Between a motor's enamelled coils and its steel core there must be a lining in every slot. Seen from the axis, a slot starts at 13.5 mm and ends in a flat floor at 20.2 mm, widening from 4.1 to 7.7 mm, with 0.8 mm floor corners and a 2 mm mouth. The core is 60 mm long, and neighbouring coils are laid back 2.3 mm from its end faces. A separate cap will shut the mouth, its legs reaching outward to 16.25 mm. The supply is 325 V DC, the test 1.5 kV, and the winding can reach 145 °C before it trips. With twelve to a motor, 7,200 are used a year.

The trip point rules out plain polyester film, so I use a PET laminate faced with aramid, class F (155 °C), 0.25 mm thick. Blanks are laser-cut and creased hot over a form, which needs no die.

The liner is a U that follows the slot's sides with 0.03 mm of play, so that it takes little room from the copper. Its legs run up to 13.75 mm, just under the tooth tips. There the cap's legs lap them by 2.5 mm, and no straight path is left from wire to steel.

It is 64 mm long. The 2 mm that stands out at each end keeps the wires off the core's sharp edge, where they bend, and lengthens the path along the surface. Beyond 2.3 mm it would meet the coils that are laid back there.

The part in CadQuery (millimetres):

```python
"""Slot liner."""

import math
import cadquery as cq

SHEET_T = 0.5
SHEETS = 120
CORE_L = SHEETS * SHEET_T
SLOTS = 12
TOOTH_W = 3
SLOT_TOP = 13.5
SLOT_FLOOR = 20.2
SLOT_PITCH = 360 / SLOTS
LINER_T, LINER_PLAY, LINER_CUFF, LINER_BEND_R = 0.25, 0.03, 2, 0.6
LINER_TOP = SLOT_TOP + LINER_T  # its legs run up under the tooth tips


def slot_side(u, inset=0):
    """Half the slot's width at distance u from the axis; the teeth are parallel."""
    half = math.radians(SLOT_PITCH / 2)
    return u * math.tan(half) - (TOOTH_W / 2 + inset) / math.cos(half)


def slot_filling(inset, top, floor_r):
    """What lies inset from the slot's sides and floor, from top outward."""
    floor = SLOT_FLOOR - inset
    side = [(top, slot_side(top, inset)), (floor, slot_side(floor, inset))]
    outline = [(x, -y) for x, y in side] + side[::-1]
    return cq.Sketch().polygon(outline + outline[:1]).vertices(">X").fillet(floor_r)


LINER_L = CORE_L + 2 * LINER_CUFF

liner = (
    cq.Workplane("XY")
    .placeSketch(slot_filling(LINER_PLAY, LINER_TOP, LINER_BEND_R + LINER_T))
    .extrude(LINER_L / 2, both=True)
)
inside = (
    cq.Workplane("XY")
    .placeSketch(slot_filling(LINER_PLAY + LINER_T, LINER_TOP - 1, LINER_BEND_R))
    .extrude(LINER_L / 2, both=True)
)

result = liner.cut(inside)
```
